This plate closes the motor end of a robot joint and carries the rear motor bearing, a brake and a circuit board. From the brake's mounting face, z = 0 with the motor on +z: the 15 × 24 × 5 bearing lies at z = 0.6 to 5.6, inside the brake's 27.1 mm bore; the brake has M2 threads on a 43 mm circle at 60°, 180° and 300° and holds 0.45 N m; the housing, 62 mm across with a 50.04 mm bore, ends at z = −1 with M2 threads on a 56 mm circle at 45°, 135°, 225° and 315°; and the board lies at z = −4.8 inside a cover of 59 mm bore whose rim is at z = −3.5. A magnet carrier 33.5 mm across turns from z = −1.7 back, its 21.6 mm neck passing through the centre, and three motor leads 3 mm apart at 90° and two brake leads 1.8 mm apart at 20° pass at radius 22.5; 400 are needed a year.

Bearing seat, housing spigot and cover spigot must share one axis, so the plate is turned from 6061-T6, with the slots milled afterwards.

The bearing sits in a boss 27 mm across that reaches into the brake and also centres it. Placed behind the brake, the bearing would lengthen the joint by its 5 mm. A 0.8 mm lip backs the outer ring and clears the turning neck by 0.4 mm.

The web is only 1.4 mm thick, because the magnet carrier turns 0.3 mm behind it. Farther out it grows to 2.8 mm. Three countersunk M2 screws hold the brake; its torque puts just 0.45 / 0.0215 / 3 = 7 N on each. Spot faces 6.2 mm across give their heads room in the thicker web.

The rim is cut back by 0.7 mm except at four posts round the cover screws, so the board touches metal only there. Two slots, 9.4 and 5.2 mm long, let the leads through.

CAD program (build123d, mm):

```python
"""Bearing plate 62."""

import math
from types import SimpleNamespace as Sizes
from build123d import *

SLIP = 0.03  # off the diameter of a spigot
PRESS = 0.01  # interference of a bearing's seat or journal; thin rings bear no more, so each also lies on a shoulder
LEAD = 0.3
CLEARANCE = {1.6: 1.8, 2: 2.3, 2.5: 2.8, 3: 3.4, 4: 4.5, 5: 5.5, 8: 9}
SUNK_HEAD = 2.24  # ISO 10642, in diameters
CORNER_ANGLES = range(45, 360, 90)
BRAKE_ANGLES = (60, 180, 300)
PLATE_SPIGOT, WEB, OUTER_WEB, PLATE_RIM, BOARD_AT = 1, 1.4, 2.8, 3.3, 4.8
REAR_BEARING_AT = 0.6  # it lies inside the brake
RIM_RELIEF, SPOT_FACE = 0.7, 6.2
OUTPUT_RING_WIDTH = 2.5
SPACER_WALL = 0.6
COVER_LOBE = 3.2
TUBE_SINK = 0.2
BUS_PITCH = 6.7
RELEASE_ASIDE = 6.8
PHASE_PITCH, BRAKE_PITCH, BRAKE_LEAD_ANGLE, LEAD_WAY = 3, 1.8, 20, 3.4


def motor_frame(**sizes):
    f = Sizes(**sizes)
    f.screw_pcd, f.skirt, f.board = f.body - 6, f.body - 3, f.body - 3.6
    f.z_floor = -(BOARD_AT + f.board_t + f.cover_room)
    f.z_rear = f.z_floor - f.cover_wall
    f.z_steady = f.z_rear + TUBE_SINK
    f.tube, f.boss = f.steady[0] + 1, f.steady[1] + 2.6
    f.shaft_bore, f.board_bore = f.tube + 0.6, f.steady[0] + 2 * SPACER_WALL + 0.6
    f.output_ring = f.steady[0] + 2 * OUTPUT_RING_WIDTH
    f.output_chip_r = f.output_ring / 2 + 0.8
    f.bus_r, f.setup_r = f.boss / 2 + 3.2, f.body / 2 - 6.5
    f.release_at = RELEASE_ASIDE, -f.bus_r - BUS_PITCH
    return f


FRAME_62 = motor_frame(name="62", body=62, wall=2, stator=50, rotor=30, winding=2.5, waist=17.5, bearing=(15, 24, 5), steady=(10, 15, 4), bore=8,
                       brake=10, brake_od=49, brake_pcd=43, brake_disc=39, brake_watts=11, lead_r=22.5, pad_r=22.5,
                       board_t=1.6, power_r=15.4, cover_room=4.3, cover_wall=1.5, cover_screw=14)
BELOW = (Align.CENTER, Align.CENTER, Align.MAX)


def polar(radius, angle):
    return radius * math.cos(math.radians(angle)), radius * math.sin(math.radians(angle))


def on_circle(diameter, angles):
    return [polar(diameter / 2, a) for a in angles]


def down(z, points):
    """Places of holes or screws that enter at z and go toward -Z."""
    return [Pos(x, y, z) for x, y in points]


def up(z, points):
    return [Pos(x, y, z) * Rot(180, 0, 0) for x, y in points]


def holes(places, diameter, depth):
    with Locations(*places):
        Cylinder(diameter / 2, depth, align=BELOW, mode=Mode.SUBTRACT)


def countersunk(places, screw, depth):
    holes(places, CLEARANCE[screw], depth)
    rim, neck = SUNK_HEAD * screw / 2, CLEARANCE[screw] / 2
    with Locations(*places):
        Cone(neck, rim, rim - neck, align=BELOW, mode=Mode.SUBTRACT)


def chamfered(profile):
    """The corners of a profile, with its chamfers drawn out."""
    points = []
    for before, corner, after in zip(profile[-1:] + profile, profile, profile[1:] + profile[:1]):
        if len(corner) == 2:
            points.append(corner)
            continue
        r, z, size = corner
        for other in (before, after):
            step = size / math.dist(other[:2], (r, z))
            points.append((r + (other[0] - r) * step, z + (other[1] - z) * step))
    return points


def outline(points, plane=Plane.XY):
    with BuildSketch(plane) as sketch:
        Polygon(*[p[:2] for p in points], align=None)
        for x, y, radius in (p for p in points if len(p) == 3):
            fillet(sketch.vertices().sort_by_distance((x, y, 0))[0], radius)
    return sketch.sketch


def turned(profile, mode=Mode.ADD):
    revolve(outline(chamfered(profile), Plane.XZ), Axis.Z, mode=mode)


def lead_way(f, angle, span):
    """Room for a row of leads, from where they leave motor or brake out to their pads on the board."""
    with BuildSketch() as sketch:
        with PolarLocations((f.lead_r + f.pad_r) / 2, 1, angle):
            RectangleRounded(f.pad_r - f.lead_r + LEAD_WAY, span + LEAD_WAY, 1.6)
    return sketch.sketch


def lead_ways(f):
    return [lead_way(f, 90, 2 * PHASE_PITCH), lead_way(f, BRAKE_LEAD_ANGLE, BRAKE_PITCH)]


def plate_profile(f):
    seat, nose, spigot, skirt = (f.bearing[1] - PRESS) / 2, REAR_BEARING_AT + f.bearing[2], f.stator / 2, (f.skirt - SLIP) / 2
    return [(seat, nose, LEAD), (seat + 1.5, nose, LEAD), (seat + 1.5, 0), (spigot, 0, LEAD), (spigot, -PLATE_SPIGOT), (f.body / 2, -PLATE_SPIGOT, LEAD),
            (f.body / 2, -PLATE_RIM, LEAD), (skirt, -PLATE_RIM), (skirt, -BOARD_AT, LEAD), (f.body / 2 - 5, -BOARD_AT), (f.body / 2 - 5, -OUTER_WEB),
            (spigot - 1.2, -OUTER_WEB), (spigot - 1.2, -WEB), (seat - 0.8, -WEB), (seat - 0.8, REAR_BEARING_AT), (seat, REAR_BEARING_AT)]


def brake_screws(f):
    return on_circle(f.brake_pcd, BRAKE_ANGLES)


f = FRAME_62

with BuildPart() as part:
    turned(plate_profile(f))
    with BuildSketch(Plane.XY.offset(-BOARD_AT)):
        Circle(f.body / 2)
        with PolarLocations(f.screw_pcd / 2, 4, CORNER_ANGLES[0]):
            Circle(COVER_LOBE, mode=Mode.SUBTRACT)
    extrude(amount=RIM_RELIEF, mode=Mode.SUBTRACT)
    holes(up(-BOARD_AT, on_circle(f.screw_pcd, CORNER_ANGLES)), 2.2, BOARD_AT)
    for slot in lead_ways(f):
        extrude(slot, -BOARD_AT, mode=Mode.SUBTRACT)
    holes(down(-WEB, brake_screws(f)), SPOT_FACE, BOARD_AT)
    countersunk(up(-WEB, brake_screws(f)), 2, WEB)

result = part.part
```
